Housing body for the control unit on top of a battery tower. Datum: middle of the unit, z = 0 on the flat roof of the unit below; x along, y to the back. Sizes in mm.

- End covers at x = ±272.5, outline 298 wide, z = 2 to 175. M5 screws at y = ±131, z = 12 and 165, and at y = 0, z = 165. Spigots of 5.8 at y = ±138, z = 100.
- Earth screws M5 at y = ±138, z = 35, in the ends.
- Equipment tray, 288 wide, slides in at z = 19; M6 screws from below at x = -192 and 232, y = ±95.
- Connector 26 x 120 enters the floor at x = -232, with 2 of play. Its plug floats 1.5 each way on four 5 mm shoulders at (±15, ±72) from there.
- 22 mm push button in front: x = -238.5, z = 140.
- Wall ties behind: M5 at x = ±176 and ±194, z = 130; 400 N pull on the unit.
- IP55; 50,000 a year.

Nearly everything the ends and the tray need runs straight along x, so an extrusion gives it in one section. I use 6063-T6 with 3 mm walls, cut and faced to 545 mm.

The section includes two runners that stand on the unit below, two hollow beams with tops at z = 19 for the tray, and ports for the end screws. The ports are open on one side, which spares the die a core for each, and are tapped M5. Extruded positions vary too much to locate the covers, so the two spigot seats are bored afterwards to 6 mm.

The other openings are milled or drilled from outside:
- a 30 x 124 mm window for the connector;
- four 8 mm holes, which let the 5 mm shoulders move by 1.5 mm, with shallow recesses for their heads;
- countersinks through the beams for the tray screws;
- a 22.3 mm button hole;
- four 7 mm holes for closed blind rivet nuts.

Powder coating protects the outside.

The part in build123d (millimetres):

```python
"""Head sleeve."""

import math
from build123d import *

SIDES = (-1, 1)
UP = (0, 0, 1)
DOWN = (0, 0, -1)
RIGHT = (1, 0, 0)
CLEAR = {3: 3.4, 4: 4.5, 5: 5.5, 6: 6.6, 8: 9, 10: 11}  # clearance holes, ISO 273
DEPTH = 298
HEAD_H = 175
EDGE_R = 3
SLEEVE_X = 272.5  # both ends are faced
WALL = 3
GAP = 2  # height of the runners, and so the shadow line between tiers
RUNNER_Y, RUNNER_W = 141, 8
BEAM_Y, BEAM_W, BEAM_Z = 95, 15, 19  # hollow floor beams under the tray
TRAY_SCREWS, TRAY_SINK = [(x, y * BEAM_Y) for x in (-192, 232) for y in SIDES], 11.3  # four M6 from below
PORT_Y, CORNER_PORT_Y, PORT_INSET = 138, 131, 10  # screw ports on the side walls, and on floor and roof
PORT_D, PORT_CORE, PORT_NECK, PORT_TAP = 9.5, 4.2, 4, 14  # tapped M5
EARTH_PORT_Z = 35  # two more ports, for the earth screws; their necks keep the tray from tipping as it slides in
PILOTS = [(y * PORT_Y, 100) for y in SIDES]  # two more, bored for the covers' spigots from the section's middle: a sleeve 1.5 off size is 0.75 off a side
PILOT_D = 6
PILOT_DEPTH = 6
BUTTON_X, BUTTON_Z, BUTTON_HOLE = -238.5, 140, 22.3  # 22 mm hole, IEC 60947-5-1
STACK_X = -232
TOWER_W = 26
TOWER_L = 120
TOWER_R = 6
WINDOW_PLAY = 1.5
PLUG_WINDOW_PLAY = 2
PLUG_FLOAT = 1.5  # each way: 0.8 for the play between this unit and the one below, 0.7 for spigots, castings, milling and mouldings
FLOAT_SCREWS = [(x * 15, y * 72) for x in SIDES for y in SIDES]
FLOAT_HEAD_D = 12
SHOULDER_D = 5
SHOULDER_L = 2
FLOAT_END_PLAY = 0.3
FLOAT_HOLE, FLOAT_SINK, FLOAT_SINK_DEPTH = SHOULDER_D + 2 * PLUG_FLOAT, FLOAT_HEAD_D + 2 * PLUG_FLOAT + 1, WALL + FLOAT_END_PLAY - SHOULDER_L
HANGER_Z = 130
HANGER_XS = (176, 194)
RIVET_NUT_D = 7


def under(z):
    """The plane at height z that looks down; x is kept, y is turned round."""
    return Plane((0, 0, z), x_dir=RIGHT, z_dir=DOWN)


def rounds(d, *spots):
    with BuildSketch(mode=Mode.PRIVATE) as sketch:
        with Locations(*spots or [(0, 0)]):
            Circle(d / 2)
    return sketch.sketch


def pads(w, h, r, *spots):
    with BuildSketch(mode=Mode.PRIVATE) as sketch:
        with Locations(*spots or [(0, 0)]):
            RectangleRounded(w, h, r) if r else Rectangle(w, h)
    return sketch.sketch


def outline(*corners):
    """A polygon through (x, y), or (x, y, radius) where the corner is round."""
    if sum(a[0] * b[1] - b[0] * a[1] for a, b in zip(corners, (*corners[1:], corners[0]))) < 0:
        corners = corners[::-1]
    with BuildSketch(mode=Mode.PRIVATE) as sketch:
        Polygon(*[corner[:2] for corner in corners], align=None)
        for x, y, radius in (corner for corner in corners if len(corner) == 3):
            fillet(sketch.vertices().sort_by_distance((x, y, 0))[0], radius)
    return sketch.sketch


def boss(plane, sketch, height, draft=0, tip=0, mode=Mode.ADD):
    """Extrudes the sketch from the plane, narrowing by the draft angle, with a radius round its tip."""
    with BuildPart(mode=Mode.PRIVATE) as feature:
        extrude(sketch, amount=height, taper=draft)
        if tip:
            fillet(feature.edges().group_by(Axis.Z, tol_digits=3)[-1], tip)
    add(plane.location * feature.part, mode=mode)


def pocket(plane, sketch, depth, draft=0, tip=0):
    boss(plane, sketch, depth, draft, tip, Mode.SUBTRACT)


def across(plane, sketch, width, mode=Mode.ADD):
    """Extrudes the sketch evenly to both sides of the plane."""
    boss(plane.offset(-width / 2), sketch, width, mode=mode)


def turned(*profile, spots=((0, 0),), mode=Mode.ADD):
    """Revolves a profile of (diameter, z), or (diameter, z, radius), about an upright axis at each spot."""
    with BuildPart(mode=Mode.PRIVATE) as feature:
        revolve(Plane.XZ * outline(*[(d / 2, *rest) for d, *rest in profile]), Axis.Z)
    add([Pos(*spot) * feature.part for spot in spots], mode=mode)


def countersink(plane, d, head, depth, *spots):
    """Holes with a 90 degree countersink, into the face that the plane lies on."""
    with BuildPart(mode=Mode.PRIVATE) as tool:
        turned((0, 0), (head, 0), (d, (d - head) / 2), (d, -depth), (0, -depth), spots=spots)
    add(plane.location * tool.part, mode=Mode.SUBTRACT)


def cover_screws(height):
    """(y, z) of a tier's cover screws: the corners, and the middle of the head's top or of a module's sides."""
    corners = [(y * CORNER_PORT_Y, z) for z in (GAP + PORT_INSET, height - PORT_INSET) for y in SIDES]
    return corners + ([(0, height - PORT_INSET)] if height == HEAD_H else [(y * PORT_Y, (height + GAP) / 2) for y in SIDES])


def screw_ports(height):
    return cover_screws(height) + [(y * PORT_Y, EARTH_PORT_Z) for y in SIDES]


def nearest_wall(height, y, z):
    """How far a screw port lies from the outside of its wall, and the angle of the way in from there."""
    return min((z - GAP, 90), (height - z, -90), (DEPTH / 2 - y, 180), (DEPTH / 2 + y, 0))


def tier_outline(height, inset, r):
    return pads(DEPTH - 2 * inset, height - GAP - 2 * inset, r, (0, (height + GAP) / 2))


def sleeve_section(height):
    """The extrusion, in (y, z): a tube with runners, floor beams, and ports for screws and spigots that are open over 60 degrees."""
    beams = [(y * BEAM_Y, (BEAM_Z + GAP) / 2) for y in SIDES]
    with BuildSketch(mode=Mode.PRIVATE) as section:
        add(tier_outline(height, 0, EDGE_R))
        add(tier_outline(height, WALL, 1), mode=Mode.SUBTRACT)
        add(pads(RUNNER_W, 2 * GAP, 0.5, *[(y * RUNNER_Y, GAP) for y in SIDES]))
        add(pads(BEAM_W, BEAM_Z - GAP, 1, *beams) - pads(BEAM_W - 2 * WALL, BEAM_Z - GAP - 2 * WALL, 1, *beams))
        for y, z in screw_ports(height) + PILOTS:
            reach, facing = nearest_wall(height, y, z)
            port = rounds(PORT_D) + pads(reach - 1, PORT_NECK, 0, ((1 - reach) / 2, 0)) - rounds(PORT_CORE)
            spread = PORT_D * math.tan(math.radians(30))
            add(Location((y, z), facing) * (port - outline((0, 0), (PORT_D, -spread), (PORT_D, spread))))
    return section.sketch


def sleeve_tube(height):
    """The faced length, with its ports tapped M5 or bored at both ends, and the seats of the floating plug and the tray screws in its floor."""
    across(Plane.YZ, sleeve_section(height), 2 * SLEEVE_X)
    for holes, depth in ((rounds(5, *screw_ports(height)), PORT_TAP), (rounds(PILOT_D, *PILOTS), PILOT_DEPTH)):
        for x in (-SLEEVE_X, SLEEVE_X - depth):
            pocket(Plane.YZ.offset(x), holes, depth)
    floor = Plane((STACK_X, 0, GAP), x_dir=RIGHT, z_dir=UP)
    pocket(floor, connector_window(PLUG_WINDOW_PLAY) + rounds(FLOAT_HOLE, *FLOAT_SCREWS), WALL)
    pocket(floor, rounds(FLOAT_SINK, *FLOAT_SCREWS), FLOAT_SINK_DEPTH)
    countersink(under(GAP), CLEAR[6], TRAY_SINK, BEAM_Z - GAP, *TRAY_SCREWS)


def connector_window(margin=WINDOW_PLAY):
    return pads(TOWER_W + 2 * margin, TOWER_L + 2 * margin, TOWER_R + margin)


with BuildPart() as sleeve:
    sleeve_tube(HEAD_H)
    pocket(Plane.XZ.offset(DEPTH / 2 - WALL), rounds(BUTTON_HOLE, (BUTTON_X, BUTTON_Z)), WALL)
    pocket(Plane.XZ.offset(-DEPTH / 2), rounds(RIVET_NUT_D, *[(side * x, HANGER_Z) for side in SIDES for x in HANGER_XS]), WALL)

result = sleeve.part
```
